Setting screw of a hand pipette: it links button, volume counter and piston.
- Datum: lower end, z up.
- Acetal nut, M5 x 0.8, 10 mm long, minor diameter 4.13 mm. It is fitted from the top end. The screw needs 19 turns through it, with a solid stop at each end.
- Upper stop: the end face of the button rod. The rod's 3.9 mm bore, 8 mm deep, is pressed on.
- Counter ring: takes its turning from the spindle through a 6.3 mm hexagonal bore. At the highest position the bore spans z 0.7 to 9.3. The spindle then slides down 19.4 mm and must still drive it.
- Piston head below: its 2.8 mm pip, 3 mm long, centres in the spindle.
- Axial load 11 N, from return spring and seal; setting torque 50 N mm.
- 100,000 a year, used dry indoors.

An accurate thread on a slender part favours metal, and C360 brass turns quickly and runs well in acetal. Starting from 6 mm hexagon bar gives the driving flats without milling.

The hexagon is 32 mm long. At the lowest position the ring's bore reaches z 28.7, so it is still fully engaged. The lower end is chamfered to 5.4 mm to find the bore.

The threaded length is 10 + 19 × 0.8 = 25.2 mm, from the hexagon's shoulder to the rod's face. These two faces are the stops. A relief of 3.8 mm diameter lets the threading tool run out. It is also the thinnest section: the setting torque gives 16 × 50 / (π × 3.8³) = 4.6 MPa, and 11 N adds 1 MPa.

The top spigot is 4 mm across, small enough for the nut to pass over and a 0.1 mm press in the rod. A 3 mm socket, 4 mm deep, takes the piston head's pip.

The model, in build123d:

```python
"""Spindle."""

from math import radians, tan
from build123d import *

SPINDLE_D = 5
LEAD = 0.8
UL_A_TURN = 10
LEAST, SETTING, MOST, SPARE = 20, 100, 200, 5  # uL; the stops lie SPARE beyond the rated range
STROKE, RATED_STROKE, FULL_STROKE, SHORT_STROKE = (ul / UL_A_TURN * LEAD for ul in (SETTING, MOST, MOST + SPARE, LEAST - SPARE))
LEDGE = 91.5
HEX_AF, HEX_L, SPIGOT_D, SPIGOT_L, RELIEF_D, RELIEF_L, SOCKET_D, SOCKET_L = 6, 32, 4, 8, 3.8, 1.6, 3, 4
HEX_END_D = 5.4  # inside the chamfer that finds the units ring
NUT_H = 7
BOSS_H = 3
CHAMFER = 0.4
HUB_END = LEDGE + BOSS_H + STROKE - SHORT_STROKE
HEX_TOP = LEDGE - NUT_H - (FULL_STROKE - STROKE)
THREAD_L = HUB_END - HEX_TOP
SPINDLE_L = HEX_L + THREAD_L + SPIGOT_L


def profile(*points, plane=Plane.XZ):
    """A closed outline; on XZ, the half section of a round piece."""
    return plane * Face(Wire.make_polygon(points))


r, end, c, spigot = SPINDLE_D / 2, HEX_L + THREAD_L, CHAMFER, SPIGOT_D / 2
with BuildPart() as spindle:
    with BuildSketch():
        RegularPolygon(HEX_AF / 2, 6, major_radius=False)
    extrude(amount=HEX_L)
    revolve(profile((HEX_END_D / 2, 0), (HEX_END_D / 2 + 1, 0), (HEX_END_D / 2 + 1, 1)), Axis.Z, mode=Mode.SUBTRACT)
    revolve(profile((0, HEX_L), (RELIEF_D / 2, HEX_L), (RELIEF_D / 2, HEX_L + RELIEF_L), (r, HEX_L + RELIEF_L), (r, end - r + spigot), (spigot, end),
                    (spigot, SPINDLE_L - c), (spigot - c, SPINDLE_L), (0, SPINDLE_L)), Axis.Z)
    revolve(profile((0, 0), (SOCKET_D / 2 + c, 0), (SOCKET_D / 2, c), (SOCKET_D / 2, SOCKET_L), (0, SOCKET_L + SOCKET_D / 2 / tan(radians(59)))), Axis.Z, mode=Mode.SUBTRACT)

result = spindle.part
```
